A long, thin lever wobbles sideways on its pivot pin. Please design the piece that steadies it and tilts with it by up to 6°.

From the axis of the 5.8 mm pin:
- The lever is 2.5 mm thick. Its top edge is flat, 11 mm above the axis, from 34 mm ahead to 22 mm behind. Farther ahead than 37 mm, the lever spans from 0.5 to 19 mm below the axis.
- Two loose spacers, 8 mm across and 9.2 mm long, sit on the pin, one on each side of the lever.
- Outside them stand the walls of a channel, 27.5 mm apart. Its floor is 16.5 mm below the axis and starts 10 mm ahead of it.

Steady the lever about 40 mm ahead of the pin. Knocks of 30 N can hit its nose from the side, 167 mm ahead. The place is dry, and we need 1,500 pieces a year.

Steadying needs two supports: the pin, and a point well ahead of it. One bent piece gives both. It is 2.5 mm S235, laser-cut, bent and zinc-plated.

Two legs straddle the lever on the pin. They are 26.5 mm apart outside, so they run between the channel's walls with 0.5 mm on each side. Inside, 21.5 mm takes the lever and both spacers with 0.6 mm to spare.

The web lies 0.2 mm above the lever's flat top, which makes the yoke tilt with it. From the web an arm runs forwards and turns down 40 mm ahead of the pin as a fork. Its 3.2 mm slot holds the 2.5 mm lever between two prongs of 5.9 mm.

The pin holes are 6 mm, and their edges lie 5.7 mm below the bends. They can be cut in the flat without being pulled out of round.

The model, in build123d:

```python
"""Yoke."""

from build123d import *

SHEET = 2.5
BEND = 2 * SHEET
SLOT = 3.2
PLAY = 0.2
BORE = 6
SADDLE = 11
YOKE_W, YOKE_TOP, YOKE_Y0, YOKE_Y1, YOKE_DROP = 26.5, SADDLE + PLAY + SHEET, -9.5, 7, 10
FORK_W, FORK_Y, FORK_DROP, FORK_SLOT = 15, -40, 13.5, 5
X, Y, Z = Vector(1, 0, 0), Vector(0, 1, 0), Vector(0, 0, 1)


def bend(corner, run, leg_a, leg_b, t=SHEET):
    """A square bend: its sharp outside corner starts at corner and follows run; the legs point away from it."""
    with BuildPart() as quarter:
        with BuildSketch(Plane(Vector(corner) + (leg_a + leg_b) * 2 * t, -leg_a, leg_a.cross(leg_b))):
            Circle(2 * t)
            Circle(t, mode=Mode.SUBTRACT)
            Rectangle(2 * t, 2 * t, align=Align.MIN, mode=Mode.INTERSECT)
        extrude(amount=run.length, dir=run.normalized())
    return quarter.part


def between(u0, u1, v0, v1, mode=Mode.ADD):
    """Sketches a rectangle by its four sides."""
    Polygon((u0, v0), (u1, v0), (u1, v1), (u0, v1), align=None, mode=mode)


with BuildPart() as yoke:
    with BuildSketch(Plane.XY.offset(YOKE_TOP - SHEET)):
        between(BEND - YOKE_W / 2, YOKE_W / 2 - BEND, YOKE_Y0, YOKE_Y1)
        between(-FORK_W / 2, FORK_W / 2, FORK_Y + BEND, YOKE_Y0)
    with BuildSketch(Plane.YZ.offset(-YOKE_W / 2), Plane.YZ.offset(YOKE_W / 2 - SHEET)):
        between(YOKE_Y0, YOKE_Y1, -YOKE_DROP, YOKE_TOP - BEND)
        Circle(BORE / 2, mode=Mode.SUBTRACT)
    with BuildSketch(Plane.XZ.offset(-FORK_Y - SHEET)):
        between(-FORK_W / 2, FORK_W / 2, -FORK_DROP, YOKE_TOP - BEND)
        between(-SLOT / 2, SLOT / 2, -FORK_DROP, FORK_SLOT, Mode.SUBTRACT)
    extrude(amount=SHEET)
    for side in (-1, 1):
        add(bend((side * YOKE_W / 2, YOKE_Y0, YOKE_TOP), Y * (YOKE_Y1 - YOKE_Y0), X * -side, -Z))
    add(bend((-FORK_W / 2, FORK_Y, YOKE_TOP), X * FORK_W, Y, -Z))

result = yoke.part
```
